Two of these, front and rear, enclose the spring and yoke under a television's tilt axis: 200,000 a year. One design should serve both places. Sizes in mm from the tilt axis.

- Yoke: 70 wide outside. Its two upright ears are 30 deep, front to back, and end 15 above the axis, with their top corners rounded to 14.
- At front and rear the yoke has an upright tab, 48 wide, its outer face 27.5 from the axis, its top 20 below it. Each has an M4 thread in the middle, 26 below the axis.
- Spring: 31 across, on the axis. A 5 mm leg leaves it upward through the rear half, 17 to one side of the middle, and swings 25°.
- The cabinet's back passes 20 in front of the axis, down to 10 below it.
- The column's top is 41 below the axis and stays still while the yoke swivels.
- Handling loads only.

A half shell that fits both places when turned round the vertical needs only one mould. It is ABS, 2 mm thick (1.6 mm in the sloping step), and parts at the plane where the halves meet.

Above the axis the shell is a quarter round of 19.5 mm radius, which stays within 19.2 mm of the axis. That clears the cabinet's back by 0.8 mm and the spring by 1.58 mm inside. Between 14 and 18 mm below the axis, where the cabinet no longer passes, it steps out to 29.5 mm. Its inside then lies flat on the yoke's tab, and one M4 screw through a 4.5 mm hole holds it.

The lower edge ends 40.2 to 40.35 mm below the axis, at least 0.65 mm above the column, so the yoke swivels freely.

The end walls are cut out for the yoke's ears with 0.2 mm at front and rear. The cut-out's round is centred 1 mm above the axis, level with the centres of the ears' corner rounds, and ends 16.2 mm above the axis, so the corners clear by 0.2 mm too. Centred 0.8 mm lower, it would foul them by 0.08 mm. A 10 mm wide slot in the round lets the spring's leg out and swing. On the front half the same slot stays unused, which is the price of a single mould.

CAD program (FreeCAD, mm):

```python
"""Pivot cover."""

import math

import FreeCAD as App
import Part
from FreeCAD import Vector

THIN = 2
CLEAR_4 = 4.5
LUG_R = 15
YOKE_X = 35
YOKE_H = 40
TAB_Y = 27.5
TAB_HOLE_Z = 14
WIRE = 5
COIL_PITCH = 5.6
LEAN = 22
COIL_ANGLE = 6 * 360 + 2 * LEAN
COIL_X = COIL_PITCH * COIL_ANGLE / 720
BARREL_R, SKIRT_Y, SKIRT_STEP = 19.2, TAB_Y + THIN, (-14, -18)


def tapered_block(x, y, height):
    """Block centred on the XY plane's origin, its four sides leaning in by 1 degree towards the top."""
    lean = height * math.tan(math.radians(1))
    block = Part.makeWedge(
        -x / 2, 0, -y / 2, -y / 2 + lean, -x / 2 + lean,
        x / 2, height, y / 2, y / 2 - lean, x / 2 - lean,
    )
    return block.rotated(Vector(0, 0, 0), Vector(1, 0, 0), 90)


def extrude_across(edges):
    """Solid over the yoke's whole width from a closed outline at x = -YOKE_X."""
    return Part.Face(Part.Wire(edges)).extrude(Vector(2 * YOKE_X, 0, 0))


def barrel(wall):
    """Half of the pivot cover, or with a wall the room inside it. Y is up from the tilt axis, Z points away from it."""
    r, skirt, foot = BARREL_R - wall, SKIRT_Y - wall, -YOKE_H - 0.5 - wall
    ends = tapered_block(2 * (YOKE_X - wall), 4 * YOKE_H, SKIRT_Y + 1)

    arc_r = r + 0.3
    arc_centre = r / 2 - math.sqrt(arc_r**2 / 2 - r**2 / 4)
    arc_mid = arc_centre + arc_r / math.sqrt(2)
    top = Vector(-YOKE_X, 0, r)
    front = Vector(-YOKE_X, r, 0)
    arc = Part.Arc(top, Vector(-YOKE_X, arc_mid, arc_mid), front).toShape()
    outline = Part.makePolygon([
        front,
        Vector(-YOKE_X, foot, 0),
        Vector(-YOKE_X, foot + 0.3, skirt),
        Vector(-YOKE_X, SKIRT_STEP[1] - wall / 2, skirt),
        Vector(-YOKE_X, SKIRT_STEP[0] - wall / 2, r - 1.2),
        top,
    ])
    return extrude_across([arc] + outline.Edges).common(ends)


def ear_room():
    """What the yoke's ears take of the pivot cover's ends."""
    r = LUG_R + 0.2
    y = 1  # its round is centred 1 above the axis, like the ears' corners
    foot = -YOKE_H - 10
    upper = Vector(-YOKE_X, y, r)
    lower = Vector(-YOKE_X, y, -r)
    arc = Part.Arc(upper, Vector(-YOKE_X, y + r, 0), lower).toShape()
    outline = Part.makePolygon([
        lower,
        Vector(-YOKE_X, foot, -r),
        Vector(-YOKE_X, foot, r),
        upper,
    ])
    return extrude_across([arc] + outline.Edges)


def leg_room():
    """Where the spring's upper leg swings through the pivot cover."""
    y0, y1 = 5, 2 * BARREL_R
    room = tapered_block(2 * WIRE, y1 - y0, BARREL_R + 1)
    room = room.rotated(Vector(0, 0, 0), Vector(1, 0, 0), 180)
    return room.translated(Vector(-COIL_X, (y0 + y1) / 2, BARREL_R + 1))


def make_pivot_cover():
    tab_hole = Part.makeCylinder(CLEAR_4 / 2, SKIRT_Y - TAB_Y, Vector(0, TAB_HOLE_Z - YOKE_H, TAB_Y))
    cover = barrel(0).cut(barrel(THIN)).cut(ear_room()).cut(leg_room()).cut(tab_hole)
    return cover.removeSplitter()


result = make_pivot_cover()
Part.show(result)
```
